Squeezed by a thumb with up to 100 N around y 27.7 mm, this lever helps its partner push a wire cap home, carrying 185 N at y 23.6, z ±8.2 to ±10.1 mm, and gives the partner something to lock on. Measured from the cable axis (x towards this lever) and the jack's face, it turns in 2.6 mm bearings at x 7.4, y 14.4 mm, entered sideways through 1.8 mm mouths at 150° open, and clears a body 17.2 × 20.4 mm ending at y 20.2 mm. The partner's two hooks have faces at x 4.4 mm, y 28 to 33 mm, and rise to z ±10.05 mm from arms topped at ±9.1 mm; its frame passes over at z ±11.45 mm, with grooves at y 30.6 to 33.1 mm through which a 2 mm screwdriver presses each arm in at x 0.25 to 1.45 mm to unlock it, and its rear wall, y 33.9 to 35.6 mm, leaves a gap 12.0 to 12.7 mm high beyond x 1.3 mm, to be closed round a 10 mm cable hole; 1,000,000 a year, class V-0.

The thumb presses on a wall that has to slip under the partner's frame, so stiffness decides the shape. I mould it in polycarbonate V-0 and pull the tool across the jack, which lets bracing ribs lie along the pull. The side wall hides the keepers' locking faces from that pull, so side cores must form them.

The side wall is 1.2 mm thick and ends at least 0.2 mm inside the frame. One rib, 1.1 × 3.0 mm, runs from plate to plate, and two more run back to the tongue, so that the thumb does not splay the wall into the frame.

Two laps reach inward under the frame, with a 0.3 mm chamfer to lead them in. A keeper 1.5 mm thick hangs from each, down to z ±9.35 mm. The hooks overlap it by 0.7 mm, with 0.3 mm of play. The tongue, 12.2 mm high, closes the cable hole.

The axle bar is 2.4 mm, with flats of 1.7 mm that pass the mouths at 150 degrees; at its ends they are 2.05 mm and spring the lips.

The part in FreeCAD (millimetres):

```python
"""Catch wing."""

import FreeCAD as App
import Part
from FreeCAD import Vector
from math import radians, tan

DRAFT, WALL, PLAY = 0.5, 1.2, 0.2
EDGE_R, BLEND = 0.4, 0.3
SHUT = 3  # lean of the edges along which the halves of a mould shut on each other
BODY_W = 17.2
BOX_H = 20.4
SIDE_X = BODY_W / 2
INNER_X = BODY_W / 2 - WALL
AXLE_X, AXLE_Y, AXLE_D = 7.4, 14.4, 2.4
FIT_ANGLE = 150
SNAP_FLATS, SNAP_Z, AXLE_FLATS = 2.05, 8.8, 1.7  # across its ends, which spring the lips 0.25 apart, and across the rest
CAP_SHOULDER = 23.6
WING_H, WING_END, CORNER_R, SEAM = 25.2, 35.6, 0.7, 0.5
EAR_Y, EAR_X, EAR_R, PLATE_Y = 13.1, 4.6, 2.0, 18.2
WINDOW_END = 20.5
STEP_Y = 27.7
BACK_Y = 33.9
FRAME_T = 1.15
PLATE_Z, FRAME_Z = BOX_H / 2 + PLAY, WING_H / 2 - FRAME_T
GROOVE_Y = (30.6, 33.1)
SLOT_Y, SLOT_Z = (31.2, 32.0), (6.3, 10.4)
TONGUE_H, TONGUE_X, CABLE_R = 12.2, 1.5, 5.0
LEDGE_Z, LEDGE_Y = 8.6, (CAP_SHOULDER, 25.2)
BRACE_T, BRACE_X, BRACE_Z, LAP_LEAD = 1.1, 4.4, 5.0, 0.3  # ribs inside the catch wing, and the lead-in of its laps
CATCH_X, CATCH_TOP, CATCH_PLAY = 4.4, 10.05, 0.3
KEEPER_T, KEEPER_END, KEEPER_Z = 1.5, 32.0, 9.35
PRY_GAP = 1.2


def both(size):
    return -size / 2, size / 2


def lean(length, angle=DRAFT):
    """What the draft takes from a face over this length."""
    return length * tan(radians(angle))


CHANNEL = (-SIDE_X, INNER_X), (0, BACK_Y + lean(BODY_W)), both(2 * (PLATE_Z + lean(BODY_W - WALL)))


def pad(xs, ys, zs, narrows=None):
    """A rectangle extruded between these bounds; with narrows ("-X" or "+X") it is drafted that way from its full size."""
    (x0, x1), (y0, y1), (z0, z1) = [sorted(s) for s in (xs, ys, zs)]
    if not narrows:
        return Part.makeBox(x1 - x0, y1 - y0, z1 - z0, Vector(x0, y0, z0))
    a, b = (lean(x1 - x0), 0) if narrows == "-X" else (0, lean(x1 - x0))
    # a wedge narrows along its y, which is turned to x here, its z to y and its x to z
    wedge = Part.makeWedge(z0 + a, x0, y0 + a, y0 + b, z0 + b, z1 - a, x1, y1 - a, y1 - b, z1 - b)
    wedge.rotate(Vector(0, 0, 0), Vector(1, 1, 1), -120)
    return wedge


def polygon(*points):
    """The flat face between these corners."""
    corners = [Vector(*p) for p in points]
    return Part.Face(Part.makePolygon(corners + corners[:1]))


def near(body, *points):
    """The edge nearest to each point."""
    corners = [Part.Vertex(*p) for p in points]
    return [min(body.Edges, key=lambda edge: edge.distToShape(corner)[0]) for corner in corners]


def window():
    """The drafted opening in the side wall, with its corners rounded."""
    y, z, slim = WINDOW_END - BLEND, PLATE_Z - BLEND, lean(WALL)
    high = polygon(
        (INNER_X, 0, -PLATE_Z), (SIDE_X, 0, slim - PLATE_Z), (SIDE_X, 0, PLATE_Z - slim), (INNER_X, 0, PLATE_Z)
    ).extrude(Vector(0, y, 0))
    deep = polygon(
        (INNER_X, 0, -z), (SIDE_X, 0, -z), (SIDE_X, WINDOW_END - slim, -z), (INNER_X, WINDOW_END, -z)
    ).extrude(Vector(0, 0, 2 * z))
    corner = polygon(
        (INNER_X, y, z), (SIDE_X, y, z), (SIDE_X, WINDOW_END - slim, z), (INNER_X, WINDOW_END, z)
    ).revolve(Vector(0, y, z), Vector(1, 0, 0), 90)
    other = corner.mirror(Vector(0, 0, 0), Vector(0, 0, 1))
    return high.multiFuse([deep, corner, other]).removeSplitter()


def wing_shell(rear):
    """What both wings share, on the +x side. rear: the corners of the plan behind the ear."""
    plan = [(SEAM / 2, PLATE_Y), (EAR_X, PLATE_Y), (EAR_X, EAR_Y), (SIDE_X, EAR_Y), *rear]
    shell = polygon(*[(x, y, -WING_H / 2) for x, y in plan]).extrude(Vector(0, 0, WING_H))
    shell = shell.makeFillet(CORNER_R, near(shell, (SEAM / 2, PLATE_Y, 0), (SIDE_X, EAR_Y, 0)))
    shell = shell.makeFillet(EAR_R, near(shell, (EAR_X, EAR_Y, 0)))
    end = max(y for x, y in rear)
    rims = [
        e for e in shell.Edges
        if abs(e.CenterOfMass.z) > WING_H / 2 - 0.01 and e.CenterOfMass.y < end - 0.01
    ]
    shell = shell.makeFillet(EDGE_R, rims)
    # channel, and the window that the housing's cheek fills
    shell = shell.cut(pad(*CHANNEL, "+X")).removeSplitter()
    shell = shell.cut(window()).removeSplitter()
    # axle with two flats, which stand proud at its ends
    bars = [
        Part.makeBox(flats, 2 * AXLE_D, z1 - z0, Vector(-flats / 2, -AXLE_D, z0))
        for flats, z0, z1 in (
            (AXLE_FLATS, -SNAP_Z, SNAP_Z),
            (SNAP_FLATS, SNAP_Z, FRAME_Z),
            (SNAP_FLATS, -FRAME_Z, -SNAP_Z),
        )
    ]
    axle = Part.makeCylinder(AXLE_D / 2, 2 * FRAME_Z, Vector(0, 0, -FRAME_Z))
    axle = axle.common(bars[0].multiFuse(bars[1:]))
    axle.rotate(Vector(0, 0, 0), Vector(0, 0, 1), FIT_ANGLE + 90)
    axle.translate(Vector(AXLE_X, AXLE_Y, 0))
    shell = shell.fuse(axle).removeSplitter()
    for s in (1, -1):
        shell = shell.fuse(pad((SEAM / 2, INNER_X), LEDGE_Y, (s * LEDGE_Z, s * FRAME_Z), "-X")).removeSplitter()
    return shell


wing = wing_shell([(SIDE_X, STEP_Y), (SEAM / 2, STEP_Y)])
face = CATCH_X - CATCH_PLAY

# side wall under the other wing's frame, and the tongue that closes the cable hole
wing = wing.fuse(pad((INNER_X, SIDE_X), (STEP_Y, BACK_Y - SEAM), both(2 * (FRAME_Z - PLAY)))).removeSplitter()
wing = wing.fuse(pad((INNER_X, SIDE_X), (BACK_Y - SEAM, WING_END), both(TONGUE_H))).removeSplitter()
reach, thick = INNER_X - TONGUE_X, WING_END - BACK_Y
sections = []
for x, t, h in (
    (TONGUE_X, thick - 2 * lean(reach), TONGUE_H - 2 * lean(reach, SHUT)),
    (INNER_X, thick, TONGUE_H),
):
    y = (BACK_Y + WING_END) / 2
    sections.append(
        Part.makePolygon(
            [
                Vector(x, y - t / 2, -h / 2),
                Vector(x, y + t / 2, -h / 2),
                Vector(x, y + t / 2, h / 2),
                Vector(x, y - t / 2, h / 2),
                Vector(x, y - t / 2, -h / 2),
            ]
        )
    )
tongue = Part.makeLoft(sections, True, True)
wing = wing.fuse(tongue).removeSplitter()
wing = wing.makeFillet(EDGE_R, near(wing, (SIDE_X, WING_END, 0)))
wing = wing.cut(
    Part.makeCylinder(CABLE_R, WING_END - BACK_Y, Vector(0, WING_END, 0), Vector(0, -1, 0))
).removeSplitter()

# a rib from plate to plate and two from there to the tongue carry the thumb's push, so that the laps don't splay
wing = wing.fuse(pad((BRACE_X, INNER_X), (STEP_Y - BRACE_T, STEP_Y), both(2 * FRAME_Z), "-X")).removeSplitter()
for z in both(2 * BRACE_Z):
    wing = wing.fuse(
        pad((BRACE_X, INNER_X), (STEP_Y - PLAY, BACK_Y + PLAY), (z - BRACE_T / 2, z + BRACE_T / 2), "-X")
    ).removeSplitter()
corners = (BRACE_X + WALL, STEP_Y), (INNER_X, GROOVE_Y[0]), (BRACE_X + WALL, BACK_Y)
flanks = [(x, y, z + t) for x, y in corners for z in both(2 * BRACE_Z) for t in both(BRACE_T)]
wing = wing.makeFillet(
    BLEND, near(wing, *flanks, *[(INNER_X, y, 0) for y in (STEP_Y - BRACE_T, STEP_Y, BACK_Y)])
)

for s in (1, -1):
    wing = wing.cut(pad((INNER_X, SIDE_X), SLOT_Y, (s * SLOT_Z[0], s * SLOT_Z[1]))).removeSplitter()
    # lap under the other wing's frame: its end stops the wings on each other, and a keeper hangs from it
    for part in (
        pad((SEAM / 2, INNER_X), (STEP_Y - WALL, STEP_Y), (s * KEEPER_Z, s * FRAME_Z), "-X"),
        pad((SEAM / 2, face), (STEP_Y - PLAY, KEEPER_END), (s * (CATCH_TOP + PLAY / 2), s * (FRAME_Z - PLAY))),
        pad((face - KEEPER_T, face), (STEP_Y - PLAY, KEEPER_END), (s * KEEPER_Z, s * PLATE_Z)),
    ):
        wing = wing.fuse(part).removeSplitter()
    wing = wing.cut(pad((0, SEAM / 2 + PRY_GAP), GROOVE_Y, (s * KEEPER_Z, s * FRAME_Z))).removeSplitter()
    wing = wing.makeChamfer(LAP_LEAD, near(wing, (SEAM / 2, (STEP_Y + GROOVE_Y[0]) / 2, s * (FRAME_Z - PLAY))))

result = wing
Part.show(result)
```
